When the user presses a pipette's button, the measured stroke must end at a clear stop that gives way 3 mm under more force, to blow out the last drop. The part I want from you is that yielding stop.

It works in a round chamber, 16.7 mm wide at the floor and slightly wider above. Heights are from that floor, which has an 8.8 mm hole.
- The button's rod comes down the axis: an 8 mm hub, then a shoulder 10.4 mm across. The shoulder must stop at 4.5 mm, and finally at 1.5 mm.
- A coil spring stands on the floor, 16.3 mm outside and 13.7 mm inside. It needs an upper seat at 14 mm, where it pushes with 14 N.
- A nut with an 11.1 mm bore limits the upward movement at 15.5 mm.

The thumb presses with up to 35 N. The part slides dry, thousands of times a month. Build rate is 100,000 a year.

The rod has to stop at 4.5 mm while the spring's seat is at 14 mm, so the part is a cup with a flange, hanging inside the spring. Spring and stop then share the same height.

The cup's floor is a lip 1.5 mm thick with an 8.4 mm hole, which passes the hub and catches the shoulder. At rest the lip's underside is 3 mm above the chamber floor. At the second stop it lands there and is supported almost directly under the shoulder. The shoulder's pressure is at most 35 N / 29.5 mm² = 1.2 MPa.

The cup is 11.1 mm inside with a 1 mm wall, so it clears both the rod and the spring. A bevel at its mouth leads the shoulder in. The 16.5 mm flange, 1.5 mm thick, takes the spring below and meets the nut above; its edge guides the part in the chamber.

Acetal slides dry and wears little. The shape has no undercut, so it is injection moulded with a straight pull.

The model, in CadQuery:

```python
"""Stop collar. The first stop; its mouth leads the rod's shoulder in.

Z = 0 is the lip's underside, which at rest is 3 mm above the chamber floor
"""

from math import radians, tan
import cadquery as cq

DRAFT = 0.55
FIT = 0.1
EDGE = 0.5
CHAMBER_D = 16.7
ROD_D = 10.4
HUB_D = 8
COLLAR_H, LIP_T, COLLAR_FLANGE_T = 12.5, 1.5, 1.5
ROD_BORE = ROD_D + 0.7


def lean(height):
    """What a drafted wall moves over this height."""
    return height * tan(radians(DRAFT))


r, under = ROD_BORE / 2, COLLAR_H - COLLAR_FLANGE_T
mouth = r + lean(COLLAR_H - LIP_T)
collar = (
    cq.Workplane("XZ")
    .polyline([
        (HUB_D / 2 + 0.2, 0),
        (r + 1, 0),
        (r + 1 + lean(under), under),
        (CHAMBER_D / 2 - FIT, under),
        (CHAMBER_D / 2 - FIT, COLLAR_H),
        (mouth + EDGE, COLLAR_H),
        (mouth, under),
        (r, LIP_T),
        (HUB_D / 2 + 0.2, LIP_T),
    ])
    .close()
    .revolve(360, (0, 0, 0), (0, 1, 0))
)

result = collar
```
